We need the drive-end shield of a servo motor, 5,000 a year. It bolts the motor to the machine and carries the front bearing. Datum: mounting face z = 0, z into the motor, y up.

Machine side: flange 70 mm square, collar 66.5 j6 standing 2.5 mm proud, four 6.2 mm holes on an 81 mm circle at 45°; the face must lie flat.

Housing side: seam at z = 7, bore 62 0/−0.02, O-ring cord 1.5 mm, M2.5 threads at (±18, ±31.7) and (±31.7, ±18), 2 mm dowel at (12, −32) standing out 3 mm.

Inside: seal 30 x 7 from z = 4; shim, wave washer and bearing, all 40 mm, from z = 11.3 to 25.7. The shaft is 16 mm at the seal. The stator starts at z = 34.9.

Loads: 468 N across the bearing, 110 N from the washer, 4.2 N m of torque. IP65.

Flange, spigot and bearing hub belong in one piece, because the hub has to run true to both the collar and the housing. I cast it in A356 in a gravity die and turn the fits.

The flange is 7 mm thick. The eight M2.5 heads sink 2.8 mm into it, which keeps the face flat and leaves 4.2 mm under each head. The spigot is 61.97 js6 and 7 mm long, with the O-ring groove at its middle; the cord is squeezed from 1.5 to about 1.15 mm.

The hub is 46 mm outside, so 3 mm of wall surround the bearing, and it ends at z = 26.5, well short of the windings. Cast pockets between hub and spigot save metal, and eight ribs of about 3 mm tie the two together. The pockets lean 3° to leave the die. In front, a drafted dish 48.5 mm across surrounds the shaft hole, which at 18.4 mm clears the 16 mm shaft.

The part in CadQuery (millimetres):

```python
"""Front shield."""

import math
import cadquery as cq

FLANGE, FLANGE_T, FLANGE_CORNER = 70, 7, 2
COLLAR_D = 66.5
COLLAR_H = 2.5
MOUNT_HOLE, MOUNT_PCD = 6.2, 81
RECESS_D, RECESS_FLOOR, RECESS_R, RECESS_DRAFT = 48.5, 4.5, 2, 5
BOSS_D, BOSS_Z, SHAFT_HOLE = 32, 2, 18.4
SCREW_NEAR, SCREW_FAR = 18, 31.7  # the eight flange screws, from the middle planes
FRONT_SINK = 2.8  # depth of their counterbores
FLANGE_EDGE, SINK_EDGE = 0.3, 0.2  # broken edges: the flange's rims, its mounting holes and the recess; the counterbores
SPIGOT_L, SPIGOT_ID = 7, 55.5
FRONT_HUB_D, FRONT_HUB_END, FRONT_WEB = 46, 26.5, 7.5
FRONT_RIBS, RIB_T = 8, 3
DRAFT = 1.5
TWIST = 0.001  # slide of one far corner, which makes the flange's +y side a ruled surface
CORE_DRAFT = 3
LEAD_IN = 0.5  # chamfer of seats and spigots
SHIELD_PLAY = 0.03
EDGE_R = 0.8
BORE = 62
DOWEL_D, DOWEL_L, DOWEL_AT = 2, 6, (12, -32)  # clocks each shield
SCREW_HOLE = 2.9
SCREW_SINK = 4.9
DOWEL_DEPTH = DOWEL_L / 2 + 1
DOWEL_HOLE = DOWEL_D + 0.1
GLAND_W = 2
GLAND_DEPTH = 1.15
FRONT_BEARING = (17, 40, 12, 24.4, 0.6)  # 6203: bore, outside, width, inner ring, corner
SEAL_OD = 30
SEAL_W = 7
SEAL_Z = 4
SHIM_Z = SEAL_Z + SEAL_W + 0.3
FRONT_SCREWS = [(sx * a, sy * b) for a, b in ((SCREW_NEAR, SCREW_FAR), (SCREW_FAR, SCREW_NEAR)) for sx in (-1, 1) for sy in (-1, 1)]


def tan(angle):
    return math.tan(math.radians(angle))


def turned(x, y, angle):
    """The point x, y swung about the origin."""
    c, s = math.cos(math.radians(angle)), math.sin(math.radians(angle))
    return x * c - y * s, x * s + y * c


def outline(corners):
    """A closed wire through corners (x, y, radius)."""
    face = cq.Face.makeFromWires(cq.Wire.makePolygon([cq.Vector(x, y, 0) for x, y, _ in corners], close=True))
    for x, y, radius in corners:
        corner = min(face.Vertices(), key=lambda v: (v.Center() - cq.Vector(x, y, 0)).Length)
        face = face.fillet2D(radius, [corner])
    return face.outerWire()


def ring(corners):
    """A body of revolution about z through corners (r, z) or (r, z, radius)."""
    profile = cq.Sketch().polygon([c[:2] for c in corners + corners[:1]])
    for r, z, *radius in corners:
        if radius:
            profile = profile.reset().vertices(cq.NearestToPointSelector((r, z, 0))).fillet(radius[0])
    return cq.Workplane("XZ").placeSketch(profile.reset()).revolve(360, (0, 0, 0), (0, 1, 0))


def drilled(d, depth):
    """Room of a blind hole from z = 0 downward, with a carbide drill's point."""
    return ring([(0, 0), (d / 2, 0), (d / 2, -depth), (0, -depth - d / 2 * tan(20))])


def gland(d, z, play):
    """Corners of the O-ring groove about z, on a spigot for a bore of d."""
    top, floor = (d - play) / 2, d / 2 - GLAND_DEPTH
    return [(top, z - GLAND_W / 2), (floor, z - GLAND_W / 2), (floor, z + GLAND_W / 2), (top, z + GLAND_W / 2)]


def flange_corners(inset=0):
    half, cut = FLANGE / 2 - inset, FLANGE_CORNER - inset * (1 - tan(22.5))
    return [(*turned(x, y, angle), EDGE_R - inset) for angle in (0, 90, 180, 270) for x, y in ((half, half - cut), (half - cut, half))]


def flange():
    """The cast plate, which narrows by the draft as it rises."""
    near, far = flange_corners(), flange_corners(FLANGE_T * tan(DRAFT))
    x, y, radius = far[1]
    far[1] = (x - TWIST, y + TWIST, radius)
    return cq.Workplane(obj=cq.Solid.makeLoft([outline(near), outline(far).moved(cq.Location((0, 0, FLANGE_T)))], True))


def front_recess():
    """The cast dish round the shaft, with its boss."""
    rim, boss = RECESS_D / 2, BOSS_D / 2
    return ring([(0, -COLLAR_H), (rim, -COLLAR_H),
                 (rim - (COLLAR_H + RECESS_FLOOR) * tan(RECESS_DRAFT), RECESS_FLOOR, RECESS_R),
                 (boss + (RECESS_FLOOR - BOSS_Z) * tan(2 * RECESS_DRAFT), RECESS_FLOOR, 1), (boss, BOSS_Z, 0.6), (0, BOSS_Z)])


def front_pockets():
    """The cast room between hub and spigot, parted by ribs."""
    spigot_end, end, lean = FLANGE_T + SPIGOT_L, FRONT_HUB_END, tan(CORE_DRAFT)
    hub, wall = FRONT_HUB_D / 2, SPIGOT_ID / 2
    room = ring([(hub + (end - FRONT_WEB) * lean, FRONT_WEB, 1), (wall - (spigot_end - FRONT_WEB) * lean, FRONT_WEB, 1),
                 (wall + (end - spigot_end) * lean, end), (hub, end)])
    ribs = (
        cq.Workplane("XY", origin=(0, 0, FRONT_WEB - 1))
        .polarArray((hub + wall) / 2, 180 / FRONT_RIBS, 360, FRONT_RIBS)
        .rect(wall - hub + 4, RIB_T + 0.6)
        .extrude(SPIGOT_L - 0.5, taper=CORE_DRAFT)
    )
    return room.cut(ribs)


def front_bore():
    """Corners of the shaft hole, the seal's seat and the bearing's seat."""
    seal, seat = SEAL_OD / 2, FRONT_BEARING[1] / 2
    return [(SHAFT_HOLE / 2, BOSS_Z), (SHAFT_HOLE / 2, SEAL_Z), (seal, SEAL_Z), (seal, SHIM_Z - 1), (seal + 0.3, SHIM_Z),
            (seat, SHIM_Z), (seat, FRONT_HUB_END - LEAD_IN), (seat + LEAD_IN, FRONT_HUB_END)]


FRONT_GLAND_Z = FLANGE_T + SPIGOT_L / 2

spigot, spigot_end, collar = (BORE - SHIELD_PLAY) / 2, FLANGE_T + SPIGOT_L, COLLAR_D / 2

# flange, collar and spigot
shield = (
    flange()
    .faces("|Z").edges().chamfer(FLANGE_EDGE)
    .union(ring([(0, -COLLAR_H), (collar - 0.3, -COLLAR_H), (collar, 0.3 - COLLAR_H), (collar, 0), (0, 0)]))
    .union(ring([(0, FLANGE_T), (spigot, FLANGE_T), *gland(BORE, FRONT_GLAND_Z, SHIELD_PLAY), (spigot, spigot_end - LEAD_IN), (spigot - LEAD_IN, spigot_end),
                 (SPIGOT_ID / 2 - 1, spigot_end), (FRONT_HUB_D / 2 + 1, FRONT_HUB_END), (0, FRONT_HUB_END)]))
)

# recess, pockets and bore
shield = (
    shield.cut(front_recess())
    .faces("<Z").edges(cq.selectors.RadiusNthSelector(0)).chamfer(FLANGE_EDGE)
    .cut(front_pockets())
    .cut(ring([(0, BOSS_Z), *front_bore(), (0, FRONT_HUB_END)]))
)

# mounting holes, broken on both sides, and the screws from the front
shield = (
    shield.copyWorkplane(cq.Workplane("XY", origin=(0, 0, FLANGE_T)))
    .polarArray(MOUNT_PCD / 2, 45, 360, 4)
    .cskHole(MOUNT_HOLE, MOUNT_HOLE + 2 * FLANGE_EDGE, 90, FLANGE_T)
)
shield = (
    shield.copyWorkplane(cq.Workplane("YX"))
    .polarArray(MOUNT_PCD / 2, 45, 360, 4)
    .cskHole(MOUNT_HOLE, MOUNT_HOLE + 2 * FLANGE_EDGE, 90, FLANGE_T)
    .pushPoints(FRONT_SCREWS)
    .cskHole(SCREW_SINK, SCREW_SINK + 2 * SINK_EDGE, 90, FRONT_SINK)
    .pushPoints(FRONT_SCREWS)
    .hole(SCREW_HOLE, FLANGE_T)
)

result = shield.cut(drilled(DOWEL_HOLE, DOWEL_DEPTH).translate((*DOWEL_AT, FLANGE_T)))
```
